Please design the panel that closes each side of our bench sealer's cabinet. Mains wiring, hoses and moving steel lie behind it, and it comes off twice a year for greasing.

The datum is the centre of the cabinet's side, which measures 260 mm front to rear and 186 mm high. The panel lies on flanges 22 mm wide along the front, rear and bottom. They carry M4 press nuts at ±117 mm horizontally and ±78 mm vertically. Above, a steel deck overhangs the flange face by 2.28 mm, its underside 93 mm over the datum. The panel shouldn't stand out past the deck.

It must be earthed through whatever holds it. It bears handling loads only, and is wiped with alcohol. We need 600 a year.

A flat panel is enough, because the flanges already stiffen the cabinet. I cut it from 2.28 mm DC01 sheet, so its face comes flush with the deck above. At 256 x 184 mm it stays 2 mm inside the cabinet's front and rear faces and 1 mm below the deck, so it lifts off without scraping paint.

Four 4.5 mm holes match the press nuts and leave 0.25 mm of play all round for the folded cabinet's tolerance. The corners have a 2 mm radius for the hands. Laser cutting does the whole shape in one step, with no bend. Powder coat stands up to the alcohol, but it insulates, so the screw seats are masked and the screws earth the panel.

The model, in OpenSCAD:

```openscad
// Side cover.

$fn = 96;

clear_m4 = 4.5;
cab_t = 2.28;
sheet_corner = 2;
cover_l = 256;
cover_h = 184;
sides = [-1, 1];
cover_spots = [for (i = sides, j = sides) [i * 117, j * 78]];
eps = 0.01;

module rounded_rectangle(l, h, r) {
    offset(r) square([l - 2 * r, h - 2 * r], center = true);
}

difference() {
    linear_extrude(cab_t)
        rounded_rectangle(cover_l, cover_h, sheet_corner);
    for (p = cover_spots)
        translate([p[0], p[1], -eps])
            cylinder(d = clear_m4, h = cab_t + 2 * eps);
}
```
